On each side of a gantry, a linear module lies along three columns. This part joins them. One version must serve left and right.

Datum: the front column's axis; lengths run backward.
- Columns 90 mm square at 0, 420 and 840 mm. Each has four M10 threads in its top, at 22.5 mm either way from its axis.
- The module is 146 mm wide and reaches from -56 to 968 mm. Its underside is flat. It is held by M6 screws from above at 86, 356, 626 and 896 mm, 20 mm each side.
- On the gantry's right side only, cable tray brackets hang below, 60 mm to the right of the middle, by pairs of M6 screws 24 mm apart at -22, 272, 572 and 822 mm.
- An earth wire arrives at the front end, 35 mm left or right of the middle.

A moving load of 810 N passes along it. 300 a year.

The module needs a flat, continuous seat, so I take 19.05 mm plate of 6061-T6 with the module's own outline, 146 x 1,024 mm. The blank is laser cut, then machined and anodised.

Between column faces 330 mm are unsupported. There, 810 N bends the bare plate by about 0.10 mm as a simple span, before the module adds its own stiffness.

Twelve M10 screws hold it to the columns. Their counterbores are 11 mm deep, so the 10 mm heads lie below the surface and the module sits flat over them. Under each head 8 mm of plate remain.

Module and tray brackets use M6 threads straight through the plate, which saves nuts in a place that is hard to reach.

The front end has an M5 thread on each side of the middle. Whichever side of the gantry the plate goes to, one of them faces the wire. Their seats are masked from the anodising, which would insulate them.

The part in FreeCAD (millimetres):

```python
"""Beam plate. x runs to the right from its middle, y backward and z up from its top face; the front column's axis is at y = 378."""

import FreeCAD as App
import Part
from FreeCAD import Vector

PLATE_19 = 19.05
CORNER_R = 3
PITCH = {3: 0.5, 4: 0.7, 5: 0.8, 6: 1, 8: 1.25, 10: 1.5, 16: 2}
TAP_DRILL = {3: 2.5, 4: 3.3, 5: 4.2, 6: 5, 8: 6.8, 10: 8.5, 16: 14}
CLEAR = {3: 3.4, 4: 4.5, 5: 5.5, 6: 6.6, 8: 9, 10: 11}
SINK = {3: 6.2, 4: 7.8, 5: 9.5, 6: 11, 8: 14.5, 10: 17.5}
BEAM_EARTH_X = 35
COLUMN_Y = (378, 798, 1218)
COLUMN_GRID = 45
END_T = 12

Y_WIDTH = 146
Y_LENGTH = 1000
Y_HALF = Y_WIDTH / 2
Y_FIXINGS = (130, 400, 670, 940)
Y_START = 334
TRAY_BRACKET_Y = (356, 650, 950, 1200)
UP = Vector(0, 0, 1)
FRONT = Vector(0, -1, 0)
SIDES = (-1, 1)


def grid(across, along, at=(0, 0)):
    """The four corners of a rectangular pattern."""
    return [(at[0] + i * across / 2, at[1] + j * along / 2) for i in SIDES for j in SIDES]


def on_z(z, points):
    return [(x, y, z) for x, y in points]


def holes(shape, points, out, diameter, depth):
    return shape.cut([Part.makeCylinder(diameter / 2, depth, Vector(*p), out * -1) for p in points])


def screw_holes(shape, points, out, size, depth, sunk=0):
    shape = holes(shape, points, out, CLEAR[size], depth)
    if sunk:
        shape = holes(shape, points, out, SINK[size], sunk)
    return shape


def blind_threads(shape, points, out, size, depth):
    shape = holes(shape, points, out, size, depth)
    return holes(shape, points, out, TAP_DRILL[size], depth + 3 * PITCH[size])


COLUMN_CORES = grid(COLUMN_GRID, COLUMN_GRID)
FIXING_HOLES = [(x, y) for x in Y_FIXINGS for y in (-20, 20)]
TRAY_HOLES = [(Y_HALF - 13, y + s * 12) for y in TRAY_BRACKET_Y for s in SIDES]

beam = Part.makeBox(Y_WIDTH, Y_LENGTH + 2 * END_T, PLATE_19, Vector(-Y_HALF, Y_START - END_T, -PLATE_19))
beam = beam.makeFillet(CORNER_R, [e for e in beam.Edges if e.BoundBox.ZLength > PLATE_19 / 2])
beam = screw_holes(beam, [(u, y + v, 0) for y in COLUMN_Y for u, v in COLUMN_CORES], UP, 10, PLATE_19, 11)
beam = holes(beam, [(v, Y_START + u, 0) for u, v in FIXING_HOLES], UP, 6, PLATE_19)
beam = holes(beam, on_z(0, TRAY_HOLES), UP, 6, PLATE_19)
beam = blind_threads(beam, [(s * BEAM_EARTH_X, Y_START - END_T, -PLATE_19 / 2) for s in SIDES], FRONT, 5, 11)

result = beam
Part.show(result)
```
